Design the hook from which a wall lamp's shade hangs by a wire link. The datum is the centre of the bottom face of the fitting above, which is 11.1 mm across. The fitting has a blind 3.9 mm hole that starts 1.8 mm forward of the axis and 7.8 mm up, and comes out forwards, sloping down at 40°. The link is of 4 mm wire with a 5.5 mm inside radius at its crown, and lies across the hook. It must rest on the axis, 11.8 mm below the datum, and be led on by hand from the wall side. The load is 50 N straight down, in the open air. We need 10,000 a year.

Wire bent in one plane is enough here. S235 at 3.8 mm fits the hole with 0.1 mm for brazing. Bare, it would rust in the open air, so the hook is painted after brazing.

The centre line has a 10 mm radius, so the inside radius of 8.1 mm is over two wire diameters and bends without trouble. The bend's centre lies 3.7 mm below the fitting, which puts the inside of the hook at the required 11.8 mm.

The greatest bending is at the front, 10 mm from the load: 50 × 10 / 5.4 mm³ = 93 MPa, or about 110 MPa with the curvature, against 235 MPa.

Of the 6 mm straight root, 4.9 mm lies in the hole. From there the wire turns through 222° and ends on the wall side, just below the level of its centre. The mouth left under the fitting is about 5.5 mm, so the 4 mm link passes but has to be guided through.

CAD program (FreeCAD, mm):

```python
"""Hook. The origin is the centre of the bend, 3.7 mm below the brief's datum; +X points forwards, +Z up."""

from math import cos, radians, sin
import FreeCAD as App
import Part
from FreeCAD import Vector

HOOK_WIRE = 3.8
HOOK_R = 10
HOOK_ROOT, HOOK_TIP = 40, 262  # degrees from the top of the hook
HOOK_PIN = 6
HOOK_START = Vector(sin(radians(HOOK_ROOT)), 0, cos(radians(HOOK_ROOT))) * HOOK_R
HOOK_WAY = Vector(cos(radians(HOOK_ROOT)), 0, -sin(radians(HOOK_ROOT)))

root = HOOK_START - HOOK_WAY * HOOK_PIN

pin = Part.makeCylinder(HOOK_WIRE / 2, HOOK_PIN, root, HOOK_WAY)

section = Part.Face(Part.Wire(Part.makeCircle(HOOK_WIRE / 2, HOOK_START, HOOK_WAY)))
bend = section.revolve(Vector(0, 0, 0), Vector(0, 1, 0), HOOK_TIP - HOOK_ROOT)

result = pin.fuse(bend).removeSplitter()
Part.show(result)
```
